Two extension springs balance a welding robot's lower arm. This part joins the top of one spring to its pin on the arm and keeps the coil straight. 600 a year.

Measured down from the pin's axis:
- Pin: 16 mm, with 14 mm between its shoulders. We use a lined bush, 16 x 18 x 12 mm.
- Spring: 6 mm wire, 26 mm inside and 38 mm outside, with plain close-wound ends and no hooks. It ends 72 mm from the pin; the last three turns, 18 mm, are there to be held.
- Inside the coil a 12 mm rod comes up from the lower pin and ends 262 mm from it. It must slide in your part, in a lined bush 12 x 14 x 25 mm.

The pins stand 379 to 428 mm apart as the arm moves. The pull is 490 to 1,108 N, at every cycle. Both rods are screwed into the spring on the bench, while it is slack; the pins' axes are then 364 mm apart.

A hook would be the spring's weakest place, so the coil is screwed onto this rod. I turn it from C45: eye, plug and guide in one piece.

The plug is 29.3 mm across and threaded at 6 mm pitch, the wire's own, over 18 mm. The coil's 26 mm inside seats in the thread and grips.

Below it the guide is 20 mm thick, which leaves 3 mm to the coil all round. Its 14 mm bore takes the bush at the lower end, 200 mm from the pin. With the pins closest, the sliding rod ends 117 mm from the pin and the bore's floor is at 96 mm: 21 mm of room. With the pins farthest apart, the rod still reaches 9 mm beyond the bush.

The bench sets the bore's depth. With the spring slack, at 364 mm, the sliding rod ends 102 mm from the pin. A floor at 104 mm would do for the arm's work, but the rod would strike it 2 mm before the coil is home. At 96 mm the floor leaves 6 mm of room.

The eye is milled to 12 mm, so it has 1 mm free on each side, and is reamed to 18 mm for its bush. About 180 mm² of steel remains beside the hole: 6 MPa.

The model, in CadQuery:

```python
"""Upper spring rod."""

import cadquery as cq

EDGE = 0.5                  # lead-in on turned edges

COIL_WIRE = 6
COIL_END = 72
PLUG_D, PLUG, RUN_OUT = 29.3, 3 * COIL_WIRE, 9
UPPER_PLUG = (-COIL_END - PLUG, -COIL_END)
EYE_T = 12
BUSH_WALL = 1
UPPER_ROD_END = -200

rod_r, plug_r, head_r = 20 / 2, PLUG_D / 2, 34 / 2
bore_r = (12 + 2 * BUSH_WALL) / 2
shoulder, top = RUN_OUT - COIL_END, 19

# The bore's floor is 96 from the pin; with the spring slack, the sliding rod comes up to 102
profile = [
    (0, -96),
    (bore_r, -96),
    (bore_r, UPPER_ROD_END + EDGE),
    (bore_r + EDGE, UPPER_ROD_END),
    (rod_r - EDGE, UPPER_ROD_END),
    (rod_r, UPPER_ROD_END + EDGE),
    (rod_r, UPPER_PLUG[0]),
    (plug_r - EDGE, UPPER_PLUG[0]),
    (plug_r, UPPER_PLUG[0] + EDGE),
    (plug_r, shoulder),
    (head_r - EDGE, shoulder),
    (head_r, shoulder + EDGE),
    (head_r, top - EDGE),
    (head_r - EDGE, top),
    (0, top),
]
rod = cq.Workplane("XZ").polyline(profile).close().revolve(360, (0, 0, 0), (0, 1, 0))

# eye flats
flat_y = EYE_T / 2 + 12 / 2
flats = cq.Workplane("XY").pushPoints([(0, -flat_y), (0, flat_y)]).box(56, 12, 112)

# eye
eye = cq.Workplane("XZ").circle((16 + 2 * BUSH_WALL) / 2).extrude(EYE_T / 2, both=True)

result = rod.cut(flats).cut(eye)
```
